Turns a piston's vertical stroke into three equal radial jaw strokes, 1:1, pulling as well as pushing. Heights are from the plane of the jaw axes, in the gripping position.
- Slides: three, 120° apart. Each has a T-slot that falls outward at 45°, 14.4 mm wide and 6.2 mm high, with a 7.6 mm mouth and lips 5.9 mm thick. The lips' bearing face crosses the jaw axis 27 mm from the centre and ends 9.9 mm above it.
- Piston: its seat for a 22 mm stem lies 32.5 mm below the plane. An M8 screw and a 2.5 mm pin, 8.5 mm off the axis, enter the stem.
- Bush: 21.97 mm bore.
- Room: from 7 mm below the plane to 22 mm above. The part rises 10 mm and can sink 1 mm.
- Load: 1.6 kN a jaw when pulling.
- Greased; 300 a year.

Star and stem are one piece, because a joint between them would have to carry the whole piston force in the tightest part of the gripper.

The star is 17 mm high. That fills the room, with 0.5 mm left at both ends of travel. Each arm ends in a sloping T, 14 mm wide and 6 mm thick, on a 7 mm web.

The contact is shortest near the open end: about 7.6 mm long on two 3.2 mm strips. 1,600 × √2 N on that area is about 46 MPa, sliding, so the surface must be hard. I mill and turn 16MnCr5, case-harden it to 60 HRC, grind ramps and stem, and hard-chrome them.

The stem is made 21.91 mm across. Chrome adds 0.02 mm, which leaves 0.04 mm in the bush. Its end has the M8 thread and a pin hole with 0.1 mm of play, since the piston's pilot does the centring.

The part in FreeCAD (millimetres):

```python
"""Wedge. Its origin is on the star's underside, 5.5 mm below the plane of the jaw axes in the gripping position, and the stem points down.

JAW_Z, PISTON_Z and WEDGE_Z are heights from the gripper's mounting face.
"""

import math
import FreeCAD as App
import Part
from FreeCAD import Vector

ARMS = (0, 120, 240)
RESERVE = 1
LEAD_IN, BREAK = 0.5, 0.3
G18 = 9.728  # the major diameter of G1/8, ISO 228
TAP_DRILL = {4: 3.3, 5: 4.2, 8: 6.8, G18: 8.8}
TAP_RUNOUT = 3
CLOCK_PIN_D = 2.5
CLOCK_PIN_DEPTH = 3.5
CLOCK_PLAY = 0.1
BASE_T = 8.5
JAW_Z = 46
SPIGOT_H = 4
PISTON_Z = BASE_T + SPIGOT_H + RESERVE
STEM_D = 22
STEM_PLAY = 0.09
STEM_THREAD = 14.5
STEM_PIN_R = 8.5
RAMP_ANGLE, RAMP_R = 45, 27  # the pulling face of a hook crosses the jaw axis at this radius
HOOK_W, HOOK_T, WEB_W, LIP_T = 14, 6, 7, 6
LIP_ROOM = 0.5
WEDGE_Z, WEDGE_H, WEDGE_R, WEDGE_ROOT, WEDGE_CORNER = 40.5, 17, 34, 20, 1
STEM_L = WEDGE_Z - PISTON_Z


def turned(angle, x, y):
    c, s = math.cos(math.radians(angle)), math.sin(math.radians(angle))
    return (x * c - y * s, x * s + y * c)


def hole(at, d, depth, lead=0):
    """The tool for a hole that goes up from a point."""
    tool = Part.makeCylinder(d / 2, depth, at)
    if lead:
        tool = tool.fuse(Part.makeCone(d / 2 + lead, d / 2, lead, at))
    return tool


def tapped(at, d, depth, runout=TAP_RUNOUT):
    return hole(at, d, depth).fuse(hole(at, TAP_DRILL[d], depth + runout))


def three_armed(points):
    """All corners of an outline from the half of one arm: (outward, across, radius), from the valley to the tip."""
    arm = [(x, -y, r) for x, y, r in points] + list(reversed(points[1:]))
    return [(*turned(a, x, y), r) for a in ARMS for x, y, r in arm]


def star(width, reach, corner, root):
    return three_armed([(width / 2 * math.tan(math.radians(30)), width / 2, root), (reach, width / 2, corner)])


def rounded_polygon(corners):
    points = [Vector(x, y, 0) for x, y, r in corners]
    arcs = []
    for i, (x, y, r) in enumerate(corners):
        p = points[i]
        u = (points[i - 1] - p).normalize()
        v = (points[(i + 1) % len(points)] - p).normalize()
        half = u.getAngle(v) / 2
        inward = (u + v).normalize()
        run = r / math.tan(half)
        arcs.append((p + u * run, p + inward * (r / math.sin(half) - r), p + v * run))
    edges = []
    for i, (start, middle, end) in enumerate(arcs):
        edges.append(Part.Arc(start, middle, end).toShape())
        edges.append(Part.LineSegment(end, arcs[(i + 1) % len(arcs)][0]).toShape())
    return Part.Face(Part.Wire(edges))


def wedge_outline():
    return rounded_polygon(star(HOOK_W, WEDGE_R, WEDGE_CORNER, WEDGE_ROOT))


def ramp(x, z):
    """The pulling face of a hook through (x, z): its z points up and outward, its x down the slope."""
    return App.Placement(Vector(x, 0, z), App.Rotation(Vector(0, 1, 0), RAMP_ANGLE))


WEDGE_RAMP = ramp(RAMP_R, JAW_Z - WEDGE_Z)
RAMP_RUN = 70

wedge = wedge_outline().extrude(Vector(0, 0, WEDGE_H))
ramps = [App.Placement(Vector(0, 0, 0), App.Rotation(Vector(0, 0, 1), a)) * WEDGE_RAMP for a in ARMS]

# Pushing faces, and a groove in each side for the slide's lips
push = Part.makeBox(RAMP_RUN, 2 * HOOK_W, WEDGE_H, Vector(-RAMP_RUN / 2, -HOOK_W, HOOK_T))
grooves = [
    Part.makeBox(RAMP_RUN, HOOK_W, LIP_T + LIP_ROOM, Vector(-RAMP_RUN / 2, y, -LIP_T - LIP_ROOM))
    for y in (-WEB_W / 2 - HOOK_W, WEB_W / 2)
]
for at in ramps:
    for tool in [push] + grooves:
        wedge = wedge.cut(tool.transformed(at.toMatrix()))

stem_end = Vector(0, 0, -STEM_L)
stem = Part.makeCylinder((STEM_D - STEM_PLAY) / 2, STEM_L, stem_end)
stem = stem.makeChamfer(LEAD_IN, [e for e in stem.Edges if e.BoundBox.ZMax < -STEM_L + 0.01])
wedge = wedge.fuse(stem).removeSplitter()

wedge = wedge.cut(tapped(stem_end, 8, STEM_THREAD))
wedge = wedge.cut(hole(stem_end + Vector(STEM_PIN_R, 0, 0), CLOCK_PIN_D + CLOCK_PLAY, CLOCK_PIN_DEPTH, BREAK))

result = wedge.removeSplitter()
Part.show(result)
```
